This piece holds a child's prosthetic hand to the forearm and anchors its closing lines. Datum: middle of the wrist axis, y toward the elbow, z up.

- Palm shell: ears 48 mm apart inside, 7 mm radius; it swings 32° down, 45° back.
- Two 8 mm pins, inserted from inside: flat 3.2 mm off axis, facing the elbow; heads 9.6 × 7.2 × 1.4 mm.
- Wearer: wrist 36 mm wide; forearm 46 mm at y = 65, its back at z = 13, under 3 mm foam.
- Line tensioner, 25 mm long: front at y = 25, underside at z = 22.5, rising 2.3° rearward. Its dovetail tongue (neck 13.4, depth 2.7, flanks 25°) starts 5.6 mm back and pulls forward with 130 N. A cap with 4 mm long snap barbs, 17.7 mm across, follows it.
- Forearm strap: 38 mm tape.

Stay within 85 mm of the axis. Splashes, 0 to 35 °C. 40 a year.

The forearm needs a stiff arch, and the tensioner a firm seat on it. At 40 a year I print it in PLA, already arched, standing on its lower edges; support under the arch and in the slots is broken out.

The ears are 3.6 mm thick. They run 0.4 mm inside the palm's and leave 40 mm clear for the wrist, with inner edges rounded by 1.4 mm. Pockets key each pin by its head and flat, so it can't turn in the ear.

The shell is 4.2 mm thick at the sides and about 51 mm wide inside at y = 65. Two slots on each side, 47 and 48 mm long and 2.8 mm wide, pass the 38 mm tape with room to shift.

The dovetail groove is 14.7 mm wide between its blunt lips and 2.8 mm deep from the rails' tops, which lie 0.2 mm below the tensioner. It is open at the rear and closed in front, so solid material takes the 130 N. Notches behind the tensioner catch the cap's barbs, and are open on top to release them.

The model, in build123d:

```python
"""Gauntlet. The brief's datum, the middle of the wrist axis, lies at y = 69, z = 6 here."""

import functools
import math
from build123d import *

AXIS_Z = 6  # wrist axis above the origin
WRIST_Y = 69
GAP = 0.4  # between faces that move
LEAD = 0.3  # margin for finding the arch's edge, and for its cut past the ears' rounding
END_PLAY = 0.1
PIN_D = 4.8
SEAT_D = 5
SEAT_PLAY = (SEAT_D - PIN_D) / 2
HEAD_L = 1.4
HEAD_PLAY = 0.2
EAR_R = 7
EAR_X = 24
WRIST_D = 8
WRIST_FLAT = 3.2
WRIST_SEAT = WRIST_D + 2 * SEAT_PLAY
WRIST_HEAD_W, WRIST_HEAD_R = 9.6, 1.5
SHELL = [(72, 24.2, 25.8), (82, 26, 26.3), (93, 28.1, 26.9), (106, 29.3, 27.6), (124, 29.9, 28.6), (145, 30, 29.8)]  # y, half width, top
SHELL_WALL, VAULT_TOP, VAULT_R, VAULT_ARC = 4.2, 22.5, 26, 38  # the inside
SHELL_SLOPE = 2.3  # the crown rises toward the elbow
ARCH_Y, ARCH_R, ARCH_PLAN_R, ARCH_EDGE = 78.4, 5, 7, 1
REAR_LOW, REAR_HIGH, REAR_R = (143.5, 6), (136, 31), 4
INNER_EAR_X, INNER_EAR_R, INNER_EAR_T, INNER_EAR_ROUND = EAR_X - GAP, 7.4, 3.6, 1.4  # 40 mm are clear for the wrist of a 50 mm palm
INNER_EAR_EDGE = 1.2  # lets the ear run out into the shell
SHELL_LOW = AXIS_Z - INNER_EAR_R
WRIST_PIN_X = INNER_EAR_X - INNER_EAR_T
STRAP_SLOTS, STRAP_SLOT_W = [(84.5, 131.5, 15.8, 35), (85.5, 133.5, 7.8, 10)], 2.8  # from, to, height, angle; for 38 mm (1 1/2 in) hook-and-loop
STRAP_SLOT_X, STRAP_SLOT_DEPTH = 26.5, 12
SEAT_Y, SEAT_Z = 94, 28.5
RAILS = [(3, 10.4, 2.5), (50, 12, 9)]  # distance behind the block's front, half width, flare
RAIL_H, RAIL_BLEND, RAIL_ROUND = 7, 11, 1.5
DOVETAIL_LIP = 0.8
DOVETAIL_W, DOVETAIL_H, DOVETAIL_ANGLE, DOVETAIL_FROM, SLIDE_PLAY = 14, 3, 25, 5.5, 0.2
BLOCK_L = 25
PLUG_BARB = 0.6
PLUG_BARB_L = 4
CENTRED, LOW = Align.CENTER, Align.MIN


def sin(degrees):
    return math.sin(math.radians(degrees))


def cos(degrees):
    return math.cos(math.radians(degrees))


def tan(degrees):
    return math.tan(math.radians(degrees))


def across(y):
    """Sketch plane across the arm at y: x to the right, height up, facing the fingers."""
    return Plane.XZ.offset(-y)


def vault_section(y, half, top, radius, arc):
    """Room for the forearm: a round crown, on which the foam lies, and sides that come down upright."""
    x, z = radius * sin(arc), top - radius * (1 - cos(arc))
    knee, foot = (half, z - (half - x) * tan(arc)), min(AXIS_Z, z / 3)
    with BuildSketch(across(y), mode=Mode.PRIVATE) as section:
        with BuildLine():
            ThreePointArc((x, z), (0, top), (-x, z))
            Bezier((-x, z), (-knee[0], knee[1]), (-half, foot), (-half, -2))
            Line((-half, -2), (half, -2))
            Bezier((half, -2), (half, foot), knee, (x, z))
        make_face()
    return section.sketch.face()


def rod(a, b, d, mode):
    """A round bar or bore from a to b."""
    way = Vector(b) - Vector(a)
    with Locations(Plane(origin=a, z_dir=way)):
        Cylinder(d / 2, way.length, align=(CENTRED, CENTRED, LOW), mode=mode)


def pin_shank(d, flat, start, end):
    """A round along X, with a flat underneath."""
    with BuildSketch(Plane.YZ.offset(start), mode=Mode.PRIVATE) as section:
        Circle(d / 2)
        with Locations((0, -flat)):
            Rectangle(d, d, align=(CENTRED, Align.MAX), mode=Mode.SUBTRACT)
    extrude(section.sketch, end - start)


def pin_head(d, flat, width, radius, play=0):
    """A head as thick as its shank, or with play the pocket for it."""
    with BuildSketch(Plane.YZ.offset(HEAD_L), mode=Mode.PRIVATE) as head:
        with Locations((0, -flat - play)):
            RectangleRounded(width + 2 * play, d / 2 + flat + 2 * play, radius, align=(CENTRED, LOW))
    extrude(head.sketch, -HEAD_L * (2 if play else 1))


WRIST_PINS = [Plane((side * WRIST_PIN_X, WRIST_Y, AXIS_Z), x_dir=(side, 0, 0), z_dir=(0, -1, 0)).location for side in (-1, 1)]
SEAT = Pos(0, SEAT_Y, SEAT_Z) * Rot(SHELL_SLOPE, 0, 0)  # underside of the tensioner block, at its front; the rails' tops lie SLIDE_PLAY lower


def dovetail(play, top):
    """Section of the dovetail under the seat's face; with a top, that of its groove, which is open up to there."""
    neck, low = DOVETAIL_W / 2 - play, play - DOVETAIL_H
    foot = neck - low * tan(DOVETAIL_ANGLE)
    lip = neck + DOVETAIL_LIP * tan(DOVETAIL_ANGLE)
    points = [(foot, low), *([(lip, -DOVETAIL_LIP), (lip, top)] if top else [(neck, 0)])]
    return [*points, *[(-x, z) for x, z in points[::-1]]]


def vault_top(y):
    return VAULT_TOP + (y - ARCH_Y) * tan(SHELL_SLOPE)


@functools.cache
def make_gauntlet():
    seat_front = Plane(SEAT * Plane.XZ.location)
    with BuildPart(mode=Mode.PRIVATE) as ear:  # its edge is rounded toward the wrist
        with BuildSketch(Plane.YZ.offset(INNER_EAR_X)):
            with Locations((WRIST_Y, AXIS_Z)):
                Circle(INNER_EAR_R)
                Rectangle(ARCH_Y - WRIST_Y + 1, 2 * INNER_EAR_R, align=(LOW, CENTRED))
        extrude(amount=-INNER_EAR_T)
        fillet(ear.faces().sort_by(Axis.X)[0].edges(), INNER_EAR_ROUND)
        chamfer(ear.faces().sort_by(Axis.X)[-1].edges(), INNER_EAR_EDGE)
    with BuildPart(mode=Mode.PRIVATE) as key:  # seat of a wrist pin, keyed by its head and its flat
        pin_head(WRIST_D, WRIST_FLAT, WRIST_HEAD_W, WRIST_HEAD_R, HEAD_PLAY)
        pin_shank(WRIST_SEAT, WRIST_FLAT + SEAT_PLAY, 0, INNER_EAR_T + GAP)

    with BuildPart() as gauntlet:
        for y, half, top in SHELL:
            with BuildSketch(across(y)):
                with Locations((0, AXIS_Z)):
                    Ellipse(top - AXIS_Z, half, rotation=-90)
        loft()
        split(bisect_by=Plane.XY.offset(SHELL_LOW), keep=Keep.TOP)

        # the rails that carry the tensioner
        for back, half, flare in RAILS:
            with BuildSketch(seat_front.offset(-back)) as rails:
                with BuildLine():
                    Line((-half, -SLIDE_PLAY), (half, -SLIDE_PLAY))
                    RadiusArc((half, -SLIDE_PLAY), (half + flare, -RAIL_H), -RAIL_BLEND)
                    Line((half + flare, -RAIL_H), (-half - flare, -RAIL_H))
                    RadiusArc((-half - flare, -RAIL_H), (-half, -SLIDE_PLAY), -RAIL_BLEND)
                make_face()
                fillet(rails.vertices().group_by(Axis.Y)[-1], RAIL_ROUND)
        loft()

        # room for the forearm
        rows = [(SHELL[0][0] - 1, *SHELL[0][1:]), *SHELL[1:]]
        loft([vault_section(y, half - SHELL_WALL, vault_top(y), VAULT_R, VAULT_ARC) for y, half, _ in rows], mode=Mode.SUBTRACT)

        # side outline: the arch that clears the wrist, and the leaning rear edge
        ear_top = AXIS_Z + INNER_EAR_R
        with BuildSketch(Plane.YZ) as side_view:
            with BuildLine():
                Polyline((ARCH_Y, ear_top + ARCH_R), (ARCH_Y, 35), (REAR_HIGH[0], 35), REAR_HIGH, REAR_LOW, (REAR_LOW[0], SHELL_LOW), (WRIST_Y, SHELL_LOW), (WRIST_Y, ear_top), (ARCH_Y - ARCH_R, ear_top))
                RadiusArc((ARCH_Y - ARCH_R, ear_top), (ARCH_Y, ear_top + ARCH_R), -ARCH_R)
            make_face()
            fillet(side_view.vertices().group_by(Axis.X)[-1], REAR_R)
        extrude(amount=40, both=True, mode=Mode.INTERSECT)
        arch = gauntlet.edges().filter_by(GeomType.BSPLINE).filter_by_position(Axis.Y, ARCH_Y - LEAD, ARCH_Y + LEAD)
        fillet(arch.sort_by(Axis.Z)[-1], ARCH_EDGE)
        with BuildSketch(Plane.XY):  # seen from above, the arch is round, and runs out into the ears
            with Locations((0, ARCH_Y - GAP)):
                RectangleRounded(2 * (WRIST_PIN_X + INNER_EAR_ROUND + LEAD), 4 * ARCH_PLAN_R, ARCH_PLAN_R, align=(CENTRED, Align.MAX))
        extrude(amount=40, both=True, mode=Mode.SUBTRACT)

        add([ear.part, ear.part.mirror(Plane.YZ)])
        add([key.part.moved(place) for place in WRIST_PINS], mode=Mode.SUBTRACT)
        for side in (-1, 1):
            # room for the palm's ears
            rod((side * INNER_EAR_X, WRIST_Y, AXIS_Z), (side * 35, WRIST_Y, AXIS_Z), 2 * (EAR_R + 2 * GAP), Mode.SUBTRACT)
            # strap slots
            for start, end, z, angle in STRAP_SLOTS:
                mouth = Plane(origin=(side * STRAP_SLOT_X, (start + end) / 2, z), x_dir=(0, 1, 0), z_dir=(side * cos(angle), 0, sin(angle)))
                with BuildSketch(mouth):
                    RectangleRounded(end - start, STRAP_SLOT_W, 1)
                extrude(amount=STRAP_SLOT_DEPTH, both=True, mode=Mode.SUBTRACT)

        # dovetail, whose closed front takes the lines' pull, and the notches that the cap's barbs snap into, open on top to release them
        with BuildSketch(seat_front.offset(-DOVETAIL_FROM)):
            Polygon(*dovetail(0, 1), align=None)
        extrude(amount=SEAT_Y - REAR_LOW[0], mode=Mode.SUBTRACT)
        with Locations(SEAT * Pos(0, BLOCK_L + SLIDE_PLAY, -DOVETAIL_H)):
            Box(2 * dovetail(-PLUG_BARB, 0)[0][0], PLUG_BARB_L + END_PLAY, DOVETAIL_H + 1, align=(CENTRED, LOW, LOW), mode=Mode.SUBTRACT)
    return gauntlet.part


result = make_gauntlet()
```
